At the outer end of a robot vehicle's upper wishbone, this part joins the arm's two steel legs to a rod end. Its outer face lies 26 mm inboard of the ball's centre. The rod end has an M10 stud that reaches 48 mm from that centre and is locked by a thin nut on the face. The legs are 16 mm tubes that arrive at the opposite face, centred 19 mm to each side of the stud's axis and splayed 19 degrees. Cornering laden loads the stud with about 0.6 kN lengthwise; a kerb adds 0.3 kN across it. It lives in road spray; 120 a year are needed.

This is a block to weld to and to thread, so I saw it from S235 flat bar, which welds easily to the steel legs.

Cut at 19 degrees, each tube's end is 17 mm wide and reaches 27.5 mm from the middle. A block 60 mm wide leaves 2.5 mm outside it for the weld, and a height of 20 mm leaves 2 mm above and below.

At 25 mm long, the block takes 22 mm of the stud, more than twice its diameter, and half turns can still set the arm's length. The thread goes right through, because the legs leave the middle open. It is tapped after welding, so heat cannot distort it, and kept free of paint. At these loads the stresses in the block are negligible. The welds set its size.

CAD program (build123d, mm):

```python
"""Wishbone boss. The origin is the block's middle; +x points outward along the stud's axis, to the ball's centre 38.5 away."""

from build123d import *

ARM_BOSS = (25, 60, 20)
UP, DOWN, LEFT, RIGHT, FORE, AFT = (Vector(v) for v in [(0, 0, 1), (0, 0, -1), (1, 0, 0), (-1, 0, 0), (0, -1, 0), (0, 1, 0)])
HANGING = (Align.CENTER, Align.CENTER, Align.MAX)


def at(point, up=UP, x_dir=None):
    return Plane(point, x_dir=x_dir, z_dir=up).location


def bore(diameter, depth, places):
    """Holes from each place along its -z."""
    with Locations(*places):
        Cylinder(diameter / 2, depth, align=HANGING, mode=Mode.SUBTRACT)


with BuildPart() as boss:
    Box(*ARM_BOSS)
    bore(10, ARM_BOSS[0], [at((ARM_BOSS[0] / 2, 0, 0), LEFT)])

result = boss.part
```
